The upright housing of a robotic mower's charging dock covers the electronics and faces the garden. x runs from the dock's outer edge, y from its centre line, z from the plinth's top; millimetres.

- The foot stands inside a 2 high rim with inner faces at x 7.9 and y ±161, outer corners of radius 33.
- 3.9 screws go down at (91, ±150) and (90, ±76), and up through posts at (45, ±141) that end at z 82.
- A separate plate closes the back: half-width 65 at the foot, 59 at z 143; outer face from x 85 to x 110 above z 120.
- Wire terminals are reached from the front: 74 wide, up to z 56.
- Charger cord: slot 10 wide at y 53, top at z 15.
- Two caps, bore 44.6 at the rim and 44.3 at the seat, seat at (52, ±118, 110) on M6 carriage bolts.
- Two 3 mm lamps at (97, ±20, 147).
- Glued on the sloping top, both 0.3 thick: a label 35 × 78 at x 74 and a lamp window 6 × 88 at x 97.
- A 9 kg mower may nudge it at 0.3 m/s.
- Rain, full sun; 20,000 a year.

Full sun decides the material: ASA keeps its colour and toughness outdoors. At 20,000 a year it is injection moulded, with 2.5 mm walls.

The body is 320 mm wide at the foot and 76 deep, which leaves about 1 mm inside the plinth's rim. Low shoulders at z 101 carry the caps, and a narrower head rises to about z 154 for label and lamps. The front leans back by 7°, which also gives the mould its draft. The back is open under the head, so one core forms both the hollow and the head's underside, and the separate plate closes it afterwards.

Each cap has a round neck to sit on. A square pocket in the neck grips the carriage bolt, so the bolt can't turn when the cap is screwed on. Bosses under the shoulders meet the two posts and hold the front down, while feet at the back take the other four screws. The vent slots in the sides need two slides. A nudge of ½ × 9 × 0.3² = 0.4 J is small for a closed shell of this size.

CAD program (build123d, mm):

```python
"""Tower. z = 0 is the dock's underside; the plinth's top, from which the brief counts z, is at 40."""

import math
from functools import cache
from build123d import *

DRAFT = math.tan(math.radians(1.5))  # of housing walls
RIB_DRAFT = math.tan(math.radians(0.6))  # of ribs, bosses and bores
WALL = 2.5
PILOT_4, CLEAR_4, BOSS_4 = 3.1, 4.4, 8  # for 3.9 thread-forming screws
SIDES = (-1, 1)


def pairs(*points):
    """Each place on both sides of the centre line."""
    return [(p[0], side * p[1], *p[2:]) for p in points for side in SIDES]


def oblong(x0, x1, y0, y1, r=0):
    return [(x0, y0, r), (x1, y0, r), (x1, y1, r), (x0, y1, r)]


PLINTH_Z = 40
TOWER_X, TOWER_Y, TOWER_R, TOWER_LEAN = (9, 85), (160, 150), 32, 0.12
SHOULDER_Z, SHOULDER_R, BLEND_R = 141, 7, 11
HEAD_SIDE = [(TOWER_X[0] + TOWER_LEAN * (176 - PLINTH_Z), 176, 36), (112, 197, 10), (113, 182)]
HEAD_CHIN = [(113, 182), (83, 158), (TOWER_X[1], PLINTH_Z)]
HEAD_Y = (68, 61)
HEAD_TOP = Plane(origin=(73, 0, 187.5), x_dir=(102.7, 0, 25), z_dir=(-25, 0, 102.7))
DOCK_LABEL, LAMP_STRIP = oblong(-17, 18, -39, 39, 2), oblong(22, 28, -44, 44, 1.5)
LAMPS, LAMP_Z = pairs((97, 20)), 187.2
CAPS = pairs((52, 118))
CAP_NECK, CAP_SEAT, STUD_Z = 44, 150, 142.5  # each cap is screwed down on a stud in its neck
TOWER_SCREWS = pairs((91, 150), (90, 76))
TOWER_POSTS, TOWER_POST_Z = pairs((45, 141)), 122  # hold the front of the tower down
NICHE_Y = 37
NICHE_TOP = 96
CORD_Y = 53


def outline(corners, inset=0, z=0):
    """The closed wire through corners (x, y, radius), moved inward by inset."""
    points = [Vector(c[0], c[1], z) for c in corners]
    hand = math.copysign(1, sum(a.cross(b).Z for a, b in zip(points, points[1:] + points[:1])))
    bends = []
    for k, (point, corner) in enumerate(zip(points, corners)):
        a, b = (point - points[k - 1]).normalized(), (points[(k + 1) % len(points)] - point).normalized()
        point += Vector(-a.Y - b.Y, a.X + b.X) * (hand * inset / (1 + a.dot(b)))
        if len(corner) < 3 or not corner[2]:
            bends.append([point])
            continue
        radius = max(corner[2] - inset * math.copysign(1, a.cross(b).Z * hand), 0.3)
        half = math.acos(a.dot(b)) / 2
        bends.append([point - a * (radius * math.tan(half)), point + (b - a).normalized() * (radius / math.cos(half) - radius), point + b * (radius * math.tan(half))])
    edges = []
    for bend, after in zip(bends, bends[1:] + bends[:1]):
        if len(bend) > 1:
            edges.append(Edge.make_three_point_arc(*bend))
        edges.append(Edge.make_line(bend[-1], after[0]))
    return Wire(edges)


def lofted(wires):
    """The solid with ruled faces from each outline to the next."""
    faces = [Face(wires[0]), Face(wires[-1])]
    for low, high in zip(wires, wires[1:]):
        for a, b in zip(low.edges(), high.edges()):
            if a.geom_type == b.geom_type == GeomType.LINE and abs((a % 0).cross(b % 0).length) < 1e-7:
                faces.append(Face(Wire.make_polygon([a @ 0, a @ 1, b @ 1, b @ 0])))
            elif a.geom_type == GeomType.CIRCLE and (a.arc_center - b.arc_center).cross(a.normal()).length < 1e-7:
                axis = Axis(a.arc_center, (a @ 0 - a.arc_center).cross(a % 0))
                faces.append(Face.revolve(Edge.make_line(a @ 0, b @ 0), math.degrees(a.length / a.radius), axis))
            else:
                faces.append(Face.make_surface_from_curves(a, b))
    return Solid(Shell(faces)).fix()


def prism(corners, *levels, plane=Plane.XY):
    """An outline carried through levels (height, inset): walls with their draft, steps and chamfers."""
    return lofted([outline(corners, inset, z) for z, inset in levels]).moved(plane.location)


def tapered(corners, z0, z1, draft=DRAFT, inset=0, plane=Plane.XY):
    """An outline at z0 that narrows toward z1."""
    return prism(corners, (z0, inset), (z1, inset + draft * abs(z1 - z0)), plane=plane)


def across(corners, y0, y1, inset=0):
    """A side view (x, z, radius), carried from y0 to y1."""
    return prism(corners, (-y1, inset), (-y0, inset), plane=Plane.XZ)


def turned(profile, at=(0, 0), plane=Plane.XY):
    """A section (radius, height, corner radius), revolved about the upright through at."""
    section = Face(outline(profile)).moved(Plane.XZ.location)
    return Solid.revolve(section, 360, Axis.Z).moved(plane.location * Pos(*at[:2]))


def peg(at, d, z0, z1, draft=RIB_DRAFT, plane=Plane.XY):
    """A boss, pin or hole of diameter d at z0 that narrows toward z1; a negative draft widens it."""
    return turned([(0, z0), (d / 2, z0), (d / 2 - draft * abs(z1 - z0), z1), (0, z1)], at, plane)


def pilot(at, d, mouth, floor, plane=Plane.XY):
    """The hole for a thread-forming screw, with its lead-in."""
    way = math.copysign(1, floor - mouth)
    return turned([(0, mouth - way), (d / 2 + 0.4, mouth - way), (d / 2 + 0.4, mouth), (d / 2, mouth + 0.6 * way), (d / 2 - 0.1, floor), (0, floor)], at, plane)


def rib(a, b, root, tip, thick=1.4):
    """An upright rib from a to b, of that thickness at its tip."""
    side = Vector(a[1] - b[1], b[0] - a[0]).normalized() * (thick / 2)
    corners = [(p[0] + s * side.X, p[1] + s * side.Y) for p, s in ((a, 1), (b, 1), (b, -1), (a, -1))]
    return tapered(corners, tip, root, -RIB_DRAFT)


def both_sides(*near):
    return [shape for one in near for shape in (one, one.mirror(Plane.XZ))]


def head_y(z):
    return HEAD_Y[0] + (HEAD_Y[1] - HEAD_Y[0]) * (z - PLINTH_Z) / (200 - PLINTH_Z)


def from_the_front(half, inset):
    """A front view (y, z, radius), given by its half at +y and carried through the tower."""
    return prism([*half, *((-y, *rest) for y, *rest in reversed(half))], (-5, inset), (150, inset), plane=Plane.YZ)


def head_width(inset):
    return from_the_front([(head_y(z), z) for z in (10, 220)], inset)


@cache
def tower_body(wall=0):
    side = across([(TOWER_X[0], PLINTH_Z), *HEAD_SIDE, *HEAD_CHIN[1:]], -200, 200, wall)
    front = from_the_front([(TOWER_Y[0], PLINTH_Z), (TOWER_Y[1], SHOULDER_Z), (head_y(SHOULDER_Z), SHOULDER_Z, BLEND_R), (head_y(220), 220)], wall)
    body = side & front
    body = body.fillet(TOWER_R - wall, [e for e in body.edges() if e.center().X < 25 and abs(e.center().Y) > 145 and (e % 0.5).Z ** 2 > 0.9])
    body = body.fillet(SHOULDER_R - wall, [e for e in body.edges() if abs(e.center().Y) > 145 and 50 < e.center().X < 75 and e.center().Z > SHOULDER_Z - 5])
    if wall:  # open at the foot, and at the back under the head
        foot = Solid.extrude(body.faces().sort_by(Axis.Z)[0], (0, 0, -wall - 1))
        body = body.fuse(foot, across([(70, PLINTH_Z - 1), (112, PLINTH_Z - 1), (113 - wall, 184), (70, 175)], -80, 80) & head_width(wall))
    return body


def tower_vents(side, reach=170):
    """Three slots, joined at their rear ends."""
    slots = [oblong(60, 68, z, z + 2.6) for z in (46, 51.2, 56.4)] + [oblong(67, 69.5, 46, 59)]
    return [across(slot, side * 150, side * reach) for slot in slots]


def tower_openings():
    niche = tapered(oblong(-5, 22, -NICHE_Y, NICHE_Y), PLINTH_Z - 1, NICHE_TOP, RIB_DRAFT)
    cord = prism([(CORD_Y - 5.2, 35), (CORD_Y + 5.2, 35), (CORD_Y + 5, 55.3, 4.5), (CORD_Y - 5, 55.3, 4.5)], (-5, 0), (18, 0), plane=Plane.YZ)
    return [niche, cord, *(peg(at, 3.1, 185, 200, 0) for at in LAMPS), *(peg(at, 6.4, CAP_SEAT + 1, STUD_Z + 4.2) for at in CAPS), *(peg(at, CLEAR_4, PLINTH_Z - 1, PLINTH_Z + 4, 0) for at in TOWER_SCREWS)]


@cache
def tower_outside():
    feet = both_sides(tapered(oblong(80, 102, 136, 158, 2), PLINTH_Z, PLINTH_Z + WALL), tapered(oblong(80, 95.5, 69, 83, 2), PLINTH_Z, PLINTH_Z + WALL), rib((83, 138), (100, 138), PLINTH_Z + 1, PLINTH_Z + 5))
    necks = [peg(at, CAP_NECK, SHOULDER_Z - 1, CAP_SEAT, DRAFT) for at in CAPS]
    recesses = [prism(corners, (-0.5, -0.3), (2, -1.5), plane=HEAD_TOP) for corners in (DOCK_LABEL, LAMP_STRIP)]
    jambs = across([(80, PLINTH_Z), (TOWER_X[1] + 0.1, PLINTH_Z), (86.25, 160.6, 18), (98, 170), (80, 170)], -80, 80) & head_width(0)  # blend the chin into the back, and carry it down to the foot
    return tower_body().fuse(jambs, *feet, *necks).cut(*recesses)


@cache
def tower_room():
    roof = CAP_SEAT - WALL
    pocket = peg((0, 0), 16, STUD_Z, roof + 1, -RIB_DRAFT).cut(tapered(oblong(-2.97, 2.97, -2.97, 2.97), STUD_Z + 4.2, STUD_Z - 1, 0))  # grips the stud's square neck
    bosses = [peg(at, BOSS_4 - 0.6, TOWER_POST_Z, SHOULDER_Z - 1, -RIB_DRAFT).cut(pilot(at, PILOT_4, TOWER_POST_Z, SHOULDER_Z - 3)) for at in TOWER_POSTS]
    seats = [peg(at, 6, LAMP_Z + 1, LAMP_Z + 5, -RIB_DRAFT) for at in LAMPS]  # each lamp's flange stops on one
    return tower_body(WALL).cut(*bosses, *seats).fuse(*(peg((0, 0), CAP_NECK - 5, SHOULDER_Z - 4, roof, DRAFT).cut(pocket).moved(Pos(*at)) for at in CAPS))


@cache
def make_tower():
    with BuildPart() as tower:
        add(tower_outside())
        add([tower_room(), *tower_openings(), *tower_vents(-1), *tower_vents(1)], mode=Mode.SUBTRACT)
    return tower.part


result = make_tower()
```
